Leg link, 18 a year: a tube that turns with its motor. Datum: lower rim's centre, z along the axis.

The rim runs 1 mm over a 90 mm disc. A loose PTFE ring on that disc, 0.5 mm under the rim, takes half of the tilt. The next 90 mm disc is centred at z = 90, tilted 45° toward +x, on a 72 mm screw circle at 57°, 180°, 303°; thread-forming 3 mm screws enter 7 mm, or 7.5 mm where the disc is a foot's.

The motor's bracket enters from the rim. It is 20 mm wide, from z = 5.9 to 52.1, back at x = 37, with M3 threads on a 9.9 mm square about z = 29. Screw sleeves are 7 mm long, body 5.2 mm, flange 7 × 2 mm; their length is trimmed on the lathe to the measured seats of the first print. The motor's fork ends at z = 59. A fixed post sweeps radius 38.5 at the rim and 35 at its top, z = 55, except toward +x.

Hold the next motor's coupling, 10 × 4.4 × 23 mm, with a 2.5 mm cable tie, and guide two 4 mm flat leads onto the axis.

Tilt 4 N m, 80 N a screw, 50 °C.

The motor's load enters at the bracket's four screws, except for half of the tilt, which enters at the rim. It leaves at the slanted flange. The tube is 90 mm outside with a 2.5 mm wall, and thickens along an arc toward the screws. There a flat pad at x = 44 gives the sleeves their 7 mm. A channel 20.6 mm wide, sunk 4 mm into the thick wall, guides the bracket in from the rim.

The flange is 4 mm thick with a 60 mm opening for leads. That is too thin for the screws, so 10 mm bosses reach 9 mm down from its face. A 1.5 mm bevel fills the sharp corner between wall and flange.

A shelf at z = 80, clear above the fork, has a cradle whose end walls keep the coupling together. A cable tie round both holds it down. An eye at its end puts the leads on the axis, where turning only twists them; a 1.6 mm slit lets them in edgewise.

It is printed in PETG, for the heat, standing on its rim. It is solid because the sleeves' flanges bear on the pad. Supports come out through the open end.

CAD program (build123d, mm):

```python
"""Segment."""

import math
from build123d import *

TUBE_D = 90
LENGTH = 90  # rim to the centre of the slanted face
SLANT = 45
WALL = 2.5
FLANGE_T = 4
FLANGE_BEVEL = 1.5  # fills the corner between wall and flange, which is too sharp for a bead
FLANGE_BORE = 60
NOTCH_W, NOTCH_R, NOTCH_REACH = 20, 3, 43
PAD_X, PAD_W, PAD_TOP, PAD_R, PAD_BLEND = 44, 32, 55, 5, 5
AXLE_Z = 29  # middle of servo, pad screws and access hole
ACCESS_D = 17
HAUNCH_R = 46  # the wall thickens toward the pad along this arc
GUIDE_DEPTH, GUIDE_W = 4, 4  # depth of the bracket's channel in the thick wall; the width has no effect, as that wall is solid beside the channel
BOSS_D, BOSS_L = 10, 9  # round the flange's screws
PLATE_CIRCLE = 72
PLATE_ANGLES = (57, 180, 303)  # two stand 3 degrees off the thirds, so that a plate goes on one way only
PILOT_D, PILOT_L, PILOT_MOUTH = 2.4, 8, 3.2  # for thread-forming screws
SLIP = 0.3  # a side, where sheet metal slides into a print
LEAD_IN = 0.8
SHELF_Z, SHELF_W, SHELF_T = 80, 8, 4
EYE_D, EYE_WALL, EYE_SLIT = 6.5, 2.5, 1.6  # a flat lead slips in edgewise
CRADLE_X = -20
CRADLE_WALL = 2
WIRE_NOTCH, WIRE_SILL = 6.6, 1.4  # in the end walls that keep a plug in its socket
SLEEVE_D = 5.2
SLEEVE_FLANGE_D = 7
SLEEVE_FLANGE_T = 2
SLEEVE_PLAY, SLEEVE_NIP = 0.2, 0.02  # in its hole; by which its flange presses the print when it is home
CASE_H = 40
HORN_CIRCLE = 14
BRACKET_W = 20
CASE_SHEET = 3  # thickness of the motor's bracket
CASE_PLAY = 0.2  # between the case bracket's arms and the case, until their screws are tight
CASE_WEB_X = 37
SERVO_PLUG = (7.8, 2.7, 14)
SHROUD, SHROUD_DEPTH = (10, 4.4, 19), 10  # its mate on the extension lead
TUBE_R = TUBE_D / 2
FACE = Pos(0, 0, LENGTH) * Rot(0, SLANT, 0)
PAD_PITCH = HORN_CIRCLE / math.sqrt(2)
CASE_SPAN = CASE_H + CASE_PLAY
SLEEVE_L = PAD_X - CASE_WEB_X
SLEEVE_SEAT = ((SLEEVE_D + SLEEVE_PLAY) / 2, (SLEEVE_FLANGE_D + SLEEVE_PLAY) / 2, SLEEVE_FLANGE_T - SLEEVE_NIP, SLEEVE_L + 1)  # radii and depths
COUPLED_L = SHROUD[2] - SHROUD_DEPTH + SERVO_PLUG[2]
PLATE_HOLES = [(PLATE_CIRCLE / 2 * math.cos(math.radians(a)), PLATE_CIRCLE / 2 * math.sin(math.radians(a))) for a in PLATE_ANGLES]
PAD_HOLES = [(y * PAD_PITCH / 2, z * PAD_PITCH / 2) for y in (-1, 1) for z in (-1, 1)]
UP = (Align.CENTER, Align.CENTER, Align.MIN)
DOWN = (Align.CENTER, Align.CENTER, Align.MAX)


def keyhole(d, reach):
    """A round opening with a notch for the leads, which ends at x = reach."""
    with BuildSketch() as opening:
        Circle(d / 2)
        with Locations((reach / 2, 0)):
            SlotOverall(abs(reach), NOTCH_W)
        fillet([v for v in opening.vertices() if v.Y and math.isclose(math.hypot(v.X, v.Y), d / 2) and v.X * reach > 0], NOTCH_R)
    return opening.sketch


def lead_shelf():
    """From a segment's long wall to its axis."""
    with BuildPart() as shelf:
        with Locations((0, 0, SHELF_Z)):
            Box(TUBE_R, SHELF_W, SHELF_T, align=(Align.MAX, Align.CENTER, Align.MAX))
            Cylinder(EYE_D / 2 + EYE_WALL, SHELF_T, align=DOWN)
            Hole(EYE_D / 2, SHELF_T)
        chamfer([e for e in shelf.edges().filter_by(GeomType.CIRCLE) if e.radius < EYE_D / 2 + SLIP], LEAD_IN)
        with Locations((0, 0, SHELF_Z)):
            Box(EYE_SLIT, EYE_D + EYE_WALL, SHELF_T, align=(Align.CENTER, Align.MIN, Align.MAX), mode=Mode.SUBTRACT)
        with Locations((CRADLE_X, 0, SHELF_Z - SHELF_T)):
            Box(SHROUD[0], COUPLED_L + 2 * (SLIP + CRADLE_WALL), SHELF_T + SHROUD[1], align=UP)
        with Locations((CRADLE_X, 0, SHELF_Z)):
            Box(SHROUD[0], COUPLED_L + 2 * SLIP, SHROUD[1], align=UP, mode=Mode.SUBTRACT)
        with Locations((CRADLE_X, 0, SHELF_Z + WIRE_SILL)):
            Box(WIRE_NOTCH, 2 * COUPLED_L, SHROUD[1], align=UP, mode=Mode.SUBTRACT)
    return shelf.part


flange_drop = FLANGE_T / math.cos(math.radians(SLANT))
channel_w, channel_top = BRACKET_W + 2 * SLIP, AXLE_Z + CASE_SPAN / 2 + CASE_SHEET + SLIP
with BuildPart() as pad:
    with Locations((PAD_X, 0, 0)):
        Box(PAD_X / 2, PAD_W, PAD_TOP, align=(Align.MAX, Align.CENTER, Align.MIN))
    fillet([e for e in pad.edges() if e.center().X > PAD_X / 2 + 1 and e.center().Z > 1], PAD_R)
with BuildPart() as room:
    with BuildSketch():
        Circle(TUBE_R - WALL)
    with BuildSketch(Plane(Pos(0, 0, -flange_drop) * FACE)):
        Circle(TUBE_R - WALL)
    loft(ruled=True)
    chamfer(room.edges().sort_by(Axis.Z)[-1], FLANGE_BEVEL)
    with Locations((CASE_WEB_X - GUIDE_DEPTH - HAUNCH_R, 0, 0)):
        Cylinder(HAUNCH_R, 2 * LENGTH, align=UP, mode=Mode.INTERSECT)
    with Locations(FACE):
        with Locations(*PLATE_HOLES):
            Cylinder(BOSS_D / 2, BOSS_L, align=DOWN, mode=Mode.SUBTRACT)
    with Locations((CASE_WEB_X - GUIDE_DEPTH, 0, 0)):
        Box(TUBE_R, channel_w + 2 * GUIDE_W, channel_top, align=(Align.MIN, Align.CENTER, Align.MIN), mode=Mode.SUBTRACT)
    Box(CASE_WEB_X, channel_w, channel_top, align=(Align.MIN, Align.CENTER, Align.MIN))
    with BuildSketch():  # lead-in of the bracket's channel
        Rectangle(2 * (CASE_WEB_X + LEAD_IN), channel_w + 2 * LEAD_IN)
    with BuildSketch(Plane.XY.offset(LEAD_IN)):
        Rectangle(2 * CASE_WEB_X, channel_w)
    loft()
    add(lead_shelf(), mode=Mode.SUBTRACT)
with BuildPart() as segment:
    with BuildSketch():
        Circle(TUBE_R)
    with BuildSketch(Plane(FACE)):
        Circle(TUBE_R)
    loft(ruled=True)
    add(pad.part)
    curved = [e for e in segment.edges() if e.geom_type not in (GeomType.LINE, GeomType.CIRCLE)]
    fillet([e for e in curved if e.center().X > PAD_X / 2 and e.center().Z < PAD_TOP + SLIP], PAD_BLEND)
    add(room.part, mode=Mode.SUBTRACT)
    extrude(FACE * keyhole(FLANGE_BORE, NOTCH_REACH), amount=-FLANGE_T - 1, mode=Mode.SUBTRACT)
    with Locations(FACE):
        with Locations(*PLATE_HOLES):
            CounterSinkHole(PILOT_D / 2, PILOT_MOUTH / 2, PILOT_L, 90)
    with Locations(Plane.YZ.offset(PAD_X)):
        with Locations(*[(y, AXLE_Z + z) for y, z in PAD_HOLES]):
            CounterBoreHole(*SLEEVE_SEAT)
    with BuildSketch(Plane.YZ):
        with Locations((0, AXLE_Z)):
            Circle(ACCESS_D / 2)
    extrude(amount=-TUBE_R, mode=Mode.SUBTRACT)

result = segment.part
```
